A rod shelf hangs between the three legs of a cooking tripod, over a wood fire. Your part joins one leg to one side of the shelf: three a product, 1,200 a year.

Datum: the centreline of the shelf's side, an 8 mm level rod. A level line from there to the leg crosses the side at 60 degrees and reaches the leg's centreline after 36 mm. The leg is 15 mm steel bar, leaning 14 degrees, nearly square to that line. Parallel to the line, 8 mm nearer the tripod's axis, runs a 5 mm rod of the shelf, its centre 1.5 mm below datum. If the leg tries to fold inward, your part must meet that rod, but normally clear it.

Load: 95 N down. A loaded grill can also lift this corner with 20 N; it may rise 10 mm at most. The shelf must come off by hand: up a little, round toward the leg, then up.

One piece of 8 mm S235 rod, bent in a single plane, does all of this and welds straight to the leg. From the leg a short arm runs in, drops 5.6 mm into a dip where the shelf's side lies on a 2 mm flat, then curls up and back over it.

The dip keeps the shelf from turning by itself. The tip passes 5 mm beyond the side's centre, with 8 mm of space above the rod: enough to lift the side out of the dip and turn it free, yet it catches a corner that the grill levers up.

The curl's rising part faces the 5 mm rod with a gap of 8 − 4 − 2.5 = 1.5 mm, so it stops the leg almost at once. Bending is light: 95 × 28 / 50.3 = 53 MPa at the weld. Bends have a 12 mm centreline radius, which is one rod diameter inside.

The model, in CadQuery:

```python
"""Shelf lug."""

from math import cos, radians, sin, tan
import cadquery as cq

LEG_D = 15
LEG_LEAN = 14
TRIPOD_TURN = 11.5  # each leg stands so far to the side of its corner of the shelf
LUG_D, LUG_R, LUG_DIP, LUG_FLAT = 8, 12, 40, 2  # the hooks that carry the shelf: its side lies on the flat of a dip
LUG_TIP = 5  # curls back over the side, so that the grill can't lever a corner out
LUG_INSET = 32  # from the shelf's corner
SHELF_SIDE = 520


def sind(angle):
    return sin(radians(angle))


def cosd(angle):
    return cos(radians(angle))


def tand(angle):
    return tan(radians(angle))


CORNER_R = SHELF_SIDE / 2 / cosd(30)
LUG_X, LUG_Y = LUG_INSET * tand(30), CORNER_R - LUG_INSET
LUG_RUN, LUG_DROP = LUG_FLAT + 2 * LUG_R * sind(LUG_DIP), 2 * LUG_R * (1 - cosd(LUG_DIP))
LUG_ARM = LUG_Y * tand(TRIPOD_TURN) - LUG_X - LUG_RUN - LEG_D / 2 - LUG_D / 2 * sind(LEG_LEAN) * sind(TRIPOD_TURN)


def lug_line():
    """Its origin is where the curl begins, 8 mm straight below the datum."""
    bend = (-LUG_R * sind(LUG_DIP), -LUG_DROP / 2)
    return (
        cq.Workplane("XZ")
        .moveTo(LUG_RUN + LUG_ARM, LUG_DROP)
        .hLine(-LUG_ARM)  # arm
        .tangentArcPoint(bend)  # dip
        .tangentArcPoint(bend)  # seat
        .hLine(-LUG_FLAT)  # flat
        .tangentArcPoint((0, 2 * LUG_R))  # curl
        .hLine(LUG_TIP)
    )


path = lug_line()
d = LUG_D

result = (
    cq.Workplane("YZ", origin=(LUG_RUN + LUG_ARM, 0, LUG_DROP))
    .circle(d / 2)
    .sweep(path)
)
```
